- Sets a drag brake that holds a jib crane's swinging arm where it is left. Turning the bolt presses a brass pad, through disc springs, against the arm's shaft.
- Distances below are in mm, measured outward from the shaft's axis along the bolt.
- Housing: M20 × 1.5 thread from 37 to 49. A jam nut, 30 across flats and 10 high, seats at 49.
- Pad: its back is at 35 when new. Its stem, 8 across, ends at 53 and must stay guided while the bolt is in its thread.
- Springs: six on the stem, 16 outside and 8.2 inside. The stack is 7.5 free, 6 when set and 5.4 flat.
- Load: 970 N when set.
- Access: by socket, through a 45 port in a plate lying at 65 to 70. The setting must follow pad wear.
- Grease inside; grinding dust and oil mist outside.
- 600 a year.

The bolt has to load the springs, guide the pad's stem and be set through a port. One turn advances it 1.5 mm, which takes the springs from free to their 970 N setting.

It is turned from 22 mm hexagon bar, so the head's flats need no milling, and then zinc plated. Free-cutting steel is enough: the springs put 970 / 206 = 4.7 MPa on the bored thread, and the jam nut, tightened to 50 N m, pulls it with about 50 / (0.2 × 0.02) = 12 500 N, or 61 MPa. The steel yields at over 300 MPa. The head measures 25.4 across corners, so the jam nut's 30 socket passes over it.

When set, the tip lies at 41 and the stem enters it by 12. The 8.2 hole is 15 deep, so the stem cannot bottom even with the springs flat. As the tip leaves the thread at 49, 4 of a new pad's stem is still guided. On a pad worn by 4 the stem ends at 49 too, and is guided only just until then.

The shank is 23 long. With the tip run in to 37 on a worn pad, the head still clears the nut by 1. The 17.7 neck gives the threading tool its run-out and passes inside the nut's thread.

The model, in CadQuery:

```python
"""Brake bolt. z = 0 is the underside of the head, 64 from the shaft's axis when set on a new pad; z points outward."""

import math

import cadquery as cq

EDGE = 1  # chamfer on machined edges
BRAKE = 20
BRAKE_L = 23
BRAKE_FLATS, BRAKE_HEAD, BRAKE_NECK_D, BRAKE_NECK_L = 22, 6, 17.7, 3
STEM_HOLE, STEM_HOLE_L = 8.2, 15  # guides the stem for as long as the bolt is in its thread

bolt = (
    cq.Workplane("XY")
    .polygon(6, BRAKE_FLATS / math.cos(math.pi / 6))
    .extrude(BRAKE_HEAD)
    .faces("<Z")
    .workplane()
    .circle(BRAKE_NECK_D / 2)
    .extrude(BRAKE_NECK_L)
    .faces("<Z")
    .workplane()
    .circle(BRAKE / 2)
    .extrude(BRAKE_L - BRAKE_NECK_L)
    .faces("<Z")
    .edges()
    .chamfer(EDGE)
    .faces("<Z")
    .workplane()
    .hole(STEM_HOLE, STEM_HOLE_L)
)

result = bolt
```
